Please design the load-bearing plate of a platform cart. The datum is the deck's centre on top of the frame; x is across, y to the rear.

It rests on steel tubes 20 mm wide: two rails at x = ±174, cross tubes at y = -414, 0 and 300, and short outriggers from the rails to the sides at y = ±188. It must reach past the tyres at the sides and rear, x = ±298 and y = 428, and past the front tube's face at y = -424. The cart may be 700 mm wide. A rim is welded below its edge.

A control post stands at (-226, -361), on four M8 screws in a 60 mm square, which pass through the plate into 16 mm steel bosses on the frame, level with the top of its tubes; a cable with a 13 x 10 mm plug rises on its axis. Frame and screws may be 1.5 mm out of place.

The load is 500 kg, spread, or rarely on one 200 mm foot. A battery strap lies 15.5 mm below. Crates slide on and off. 200 a year, and mass counts.

The tubes split the deck into panels of at most 328 x 394 mm. With 500 kg spread over it, the pressure is 0.0093 MPa, and a 3 mm plate sees 0.38 x 0.0093 x 328² / 3² = 42 MPa. The single foot is harder: I estimate 9 mm of sag between tubes, within the 15.5 mm to the strap, but still to be tested. S355 rather than S235 gives more margin against a lasting dent there. A 4 mm plate would weigh 4 kg more.

It is laser-cut to 600 x 880 mm, 2 mm past the tyres at the sides and 12 mm at the rear. Corners of 85 mm radius let a rim be rolled round them, but leave about 13 mm of each tyre's rear shoulder uncovered.

The only holes are at the post: four of 11 mm, which give the M8 screws 1.5 mm of play all round, and one of 36 mm for cable and plug. Elsewhere crates meet no screw.

CAD program (CadQuery, mm):

```python
"""Deck plate."""

import cadquery as cq

SIDES = (1, -1)  # left, right
CLEAR = {3: 3.4, 4: 4.5, 5: 5.5, 6: 6.6, 8: 9, 10: 11}  # ISO 273 medium
DECK_W, DECK_L, DECK_R = 600, 880, 85
DECK_T = 3
DECK_CABLE_D = 36
POST_X = -226
POST_Y = -361
FOOT_PITCH = 60
FOOT_HOLES = [(i * FOOT_PITCH / 2, j * FOOT_PITCH / 2) for i in SIDES for j in SIDES]

plate = (
    cq.Workplane("XY")
    .rect(DECK_W, DECK_L)
    .extrude(DECK_T)
    .edges("|Z")
    .fillet(DECK_R)
)

# cable hole and foot screw holes
post_holes = (
    cq.Workplane("XY", origin=(POST_X, POST_Y, 0))
    .circle(DECK_CABLE_D / 2)
    .extrude(DECK_T)
    .pushPoints(FOOT_HOLES)
    .circle(CLEAR[10] / 2)
    .extrude(DECK_T)
)

result = plate.cut(post_holes)
```
